Each front suspension arm of a delivery van swings on two plastic bushes, and this part is the fixed journal inside them. It is clamped by an M12 bolt between two plates whose inner faces are 220 mm apart, with a shim at each end picked from 0.5 to 2.5 mm to suit the welded gap. The bushes have a bore of 24.1, and their middles lie 74.5 to each side of the journal's middle; in hard braking they push on it in opposite directions with 8.9 kN each. Water and grit get in, and the van needs four, so 1,200 a year.

Clamped at its ends, the journal must not turn or bend while the bushes slide on it. The opposed 8.9 kN forces give 6.1 kN at each end. Over the 34 mm from end to bush, that bends the journal by 0.21 kN m.

Precision tube in S355, 24 outside and 12.4 inside, has a section modulus of 1.26 cm³. That makes 165 MPa even if the bolt helps with nothing. The outside leaves 0.1 mm of running play in the bushes, and the bore passes the M12 bolt freely.

It is sawn to 217 mm. With 1.5 mm of shim at each end it fills the nominal gap, and the shims can go either way from there, so the bolt clamps without bending the plates. Tumbling takes off the saw burrs that would score a bush, and 8 µm of zinc keeps rust off the running surface.

CAD program (CadQuery, mm):

```python
"""Wishbone sleeve, along z from one end; its middle is at z = 108.5."""

import cadquery as cq

BULKHEAD_Y = 110
SLEEVE = (24, 12.4)
PIVOT_SHIM = (12.5, 44, 1.5)
PIVOT_W = 2 * (BULKHEAD_Y - PIVOT_SHIM[2])


result = cq.Workplane("XY").circle(SLEEVE[0] / 2).circle(SLEEVE[1] / 2).extrude(PIVOT_W)
```
